A heavy blade arm swings 18.1° on a 40 mm shaft beside a ground steel bracket. Between them goes a part that keeps the arm in its plane and brakes it gently, so that it stays where it is let go. A spring presses the two together with 10.4 kN, and the cut tries to tilt the arm with about 220 N m, or now and then 270 N m in thick steel. The spring sits between the arm and a washer fixed on the shaft, so as the part wears the spring slackens, by about 1.3 kN in the first 0.3 mm. The arm's blade also draws nearer to the fixed one, which is set 0.06 mm from it and can be reset. Two 6 mm pins in the arm, 112 mm apart across the shaft, stand out 3 mm and must carry the part round with it. Grease arrives round the shaft and must also reach a 4 mm hole in the bracket, 27 mm from the axis. The bracket's flat face ends 65 mm below the axis. The shop is dusty, greasing is weekly, and 200 are needed each year.

A wide flat ring resists tilting best, so it is 128 mm across, just inside the bracket's face. With a 92 mm bore, the spring keeps the whole ring seated up to about 10.4 kN × 24 mm = 250 N m. At 270 N m one edge begins to unload, which is accepted for the rare thick cut.

Phosphor bronze runs well on ground steel with grease. The ring is laser-cut from sheet and ground to 4 mm. The pins then end 1 mm short of the running face, but the allowance for wear is only 0.3 mm: the spring then gives about 9.1 kN, which keeps the whole ring seated up to 9.1 kN × 24 mm = 220 N m, the usual cut. At 3.7 mm thickness the ring is replaced. The blades would touch well before that, so their gap is checked and set back to 0.06 mm as the ring wears.

Twenty notches, 5 mm wide, run out from the bore to 58 mm radius. They are 18° apart, less than one full swing, so grease is wiped over the whole track that they cover. The outer 6 mm stays unbroken, except at the two pin holes, which leave 4.9 mm, and holds the grease in. About 5,000 mm² of face remains, loaded with 2 MPa. The pin holes are 6.2 mm and lie between notches.

The part in CadQuery (millimetres):

```python
"""Thrust ring. Origin: the middle of its running face. The pins' holes lie on x."""

import cadquery as cq

THRUST_BORE, THRUST_D, THRUST_T = 92, 128, 4  # the arm runs on the bracket's ground flank by this ring, which holds it in its plane and brakes it
THRUST_NOTCHES, THRUST_NOTCH = 20, (24, 5)  # they bring grease to the face, and lie less than a stroke apart
THRUST_PINS = (-56, 56)
THRUST_PIN_HOLE = 6.2

ring = cq.Workplane("XY").circle(THRUST_D / 2).circle(THRUST_BORE / 2).extrude(THRUST_T)

notches = (
    cq.Workplane("XY")
    .polarArray(THRUST_BORE / 2, 180 / THRUST_NOTCHES, 360, THRUST_NOTCHES)
    .slot2D(*THRUST_NOTCH)
    .extrude(THRUST_T)
)

pin_holes = (
    cq.Workplane("XY")
    .pushPoints([(x, 0) for x in THRUST_PINS])
    .circle(THRUST_PIN_HOLE / 2)
    .extrude(THRUST_T)
)

result = ring.cut(notches).cut(pin_holes)
```
